- Links a training cable to a snap hook, and must come off the cable without cutting it.
- Datum: the centre of the cable's end ball; distances toward the hook.
- Cable: 5 mm over its coat, with a swaged ball of 9.5 mm; 350 N in use.
- A plastic stop slides over the eye from the cable's side. Its bore is 19 mm, from a floor at −12 mm to its open end at +27 mm. An M4 screw, 16 mm long, crosses it at +17 mm and holds it to the eye.
- The hook has 8 mm wire, must swing freely beyond the stop, and rubs in the eye at every pull.
- Handled with sweaty hands.
- Yearly quantity: 800.

A ball in a keyhole comes apart by hand, and the stop that slides over it keeps it shut. So the eye is a plain round bar, 18.8 mm thick, that fits the stop's 19 mm bore and rests on its floor.

A 10 mm cross hole takes the ball. Behind it a 5.5 mm bore and a slot of the same width let the cable drop in from the side. The 7 mm of metal behind the hole carries the ball.

The hook's hole is 13 mm, at +33.5 mm, so it begins just where the stop ends. The metal left beside it, 46 mm² after rounding, sees about 8 MPa. The end is rounded with an 8 mm radius to let the hook swing. Left sharp, both mouths of the hook's hole would have a 60° edge at the nose, just where the hook's curved wire rubs and fingers reach, so they are rounded to a 1 mm radius. The round runs 1 mm in under the stop. An M4 thread crosses at +17 mm.

I use 303 stainless: it machines well and has no coat for the hook to wear off. It is turned, drilled, and milled for the slot and the rounded mouths.

The part in FreeCAD (millimetres):

```python
"""Cable eye. The cable's swaged ball drops into the cross hole, and the cable into the slot behind it."""

import FreeCAD as App
import Part
from FreeCAD import Vector

M4 = 4
EYE_D, EYE_AT, EYE_NOSE, EYE_HOLE = 18.8, 33.5, 10.5, 13
EYE_MOUTH_R = 1  # round at both mouths of the hook's hole
EYE_BACK = 12
CABLE_HOLE = 5.5
BALL_HOLE = 10
EYE_SCREW_AT = 17


def eye_blank():
    bar = Part.makeCylinder(EYE_D / 2, EYE_BACK + EYE_AT + EYE_NOSE, Vector(0, 0, -EYE_BACK))
    nose = [edge for edge in bar.Edges if edge.CenterOfMass.z > EYE_AT]
    bar = bar.makeFillet(8, nose)
    bar = bar.rotated(Vector(0, 0, 0), Vector(0, 0, 1), 90)  # keeps the bar's seam clear of the hook's hole
    return bar.cut(Part.makeCylinder(CABLE_HOLE / 2, EYE_BACK, Vector(0, 0, -EYE_BACK)))


ball_hole = Part.makeCylinder(BALL_HOLE / 2, 2 * EYE_D, Vector(0, -EYE_D, 0), Vector(0, 1, 0))
eye_hole = Part.makeCylinder(EYE_HOLE / 2, 2 * EYE_D, Vector(-EYE_D, 0, EYE_AT), Vector(1, 0, 0))
eye_hole = eye_hole.rotated(Vector(0, 0, EYE_AT), Vector(1, 0, 0), -90)  # keeps its seam off the round nose
eye_tap = Part.makeCylinder(M4 / 2, 2 * EYE_D, Vector(0, -EYE_D, EYE_SCREW_AT), Vector(0, 1, 0))
cable_slot = Part.makeBox(CABLE_HOLE, EYE_D, EYE_BACK, Vector(-CABLE_HOLE / 2, -EYE_D, -EYE_BACK))

# The hook rubs on the mouths of its hole, so they are rounded.
eye = eye_blank().cut(eye_hole)
mouths = [
    edge for edge in eye.Edges
    if abs(edge.CenterOfMass.x) > EYE_D / 4 and abs(edge.CenterOfMass.z - EYE_AT) < EYE_HOLE / 2
]
eye = eye.makeFillet(EYE_MOUTH_R, mouths)

result = eye.cut(ball_hole).cut(eye_tap).cut(cable_slot)
Part.show(result)
```
